The driver's thumb presses this part to release a hand brake. Datum: the floor of the plastic guide it slides in, distances measured outward.

- Guide: 18 mm deep, bore 16.8 mm at the floor and 17.1 mm at the mouth. The floor ends the stroke.
- At rest the inner end stands 8 mm off the floor.
- Spring: 13 mm outside diameter, standing on the floor; its outer end must be held at 36 mm at rest.
- Rod: 4 mm, on the axis, with an M4 thread from 36 to 41 mm.
- The rubber grip ends at 23 mm, with an 18 mm hole.

Spring force is 17 to 24 N. If the driver's hand slips, the spring has to throw button and rod back within milliseconds, so aim for less than 30 g. Gloved thumbs, rain, 50,000 a year.

Low mass and a place for the spring lead to the same shape, a cup. A slug of C10C wire is domed and then extruded backward, which leaves a 14.2 mm bore, 28 mm deep, in a 16.5 mm body. The wall is 1.15 mm and the whole weighs about 26 g. With an 18 N spring and a 27 g rod, 4.5 mm of travel takes about 5 ms, friction aside.

The cup's floor holds the spring at 36 mm and is thick enough to be tapped M4 for 6.2 mm, in a hole 7.5 mm deep. The rod's 5 mm of thread stays inside, so it never rubs on the guide. The tapped hole's mouth is countersunk to 5 mm.

At 39 mm long, the button keeps 10 mm in the guide at rest and stands 24 mm out of the grip, or 16 mm when pressed. The outer end is domed with a 7.5 mm radius for the thumb. It is zinc plated.

The part in OpenSCAD (millimetres):

```openscad
// Button. From the rim of the cup, which holds the spring.

$fn = 96;
eps = 0.01;

ROD_D = 4;
ROD_THREAD = ROD_D;
ROD_PITCH = 0.7;
BUTTON_D = 16.5;
BUTTON_LENGTH = 39;
DOME_R = 7.5;
CUP_D = 14.2;
CUP_DEPTH = 28;
BUTTON_CHAMFER = 0.4;
TAP_DEPTH = 6.2;
TAP_HOLE_DEPTH = 7.5;
TAP_MOUTH = 5;

// Points of an arc about c, from angle a0 to a1
function arc(c, r, a0, a1, n = $fn / 4) =
    [for (i = [0 : n]) let (a = a0 + (a1 - a0) * i / n) c + r * [cos(a), sin(a)]];

module body() {
    rotate_extrude()
        polygon(concat(
            [
                [CUP_D / 2, 0],
                [BUTTON_D / 2 - BUTTON_CHAMFER, 0],
                [BUTTON_D / 2, BUTTON_CHAMFER]
            ],
            arc([BUTTON_D / 2 - DOME_R, BUTTON_LENGTH - DOME_R], DOME_R, 0, 90),
            [
                [0, BUTTON_LENGTH],
                [0, CUP_DEPTH]
            ],
            arc([CUP_D / 2 - BUTTON_CHAMFER, CUP_DEPTH - BUTTON_CHAMFER], BUTTON_CHAMFER, 90, 0)
        ));
}

// Threaded hole with a 90 degree mouth, upwards from z = 0
module tap_hole() {
    translate([0, 0, -eps]) {
        cylinder(h = TAP_MOUTH / 2 + eps, r1 = TAP_MOUTH / 2 + eps, r2 = 0);
        cylinder(h = TAP_DEPTH + eps, d = ROD_THREAD);
        cylinder(h = TAP_HOLE_DEPTH + eps, d = ROD_THREAD - ROD_PITCH);
    }
}

module button() {
    difference() {
        body();
        translate([0, 0, CUP_DEPTH]) tap_hole();
    }
}

button();
```
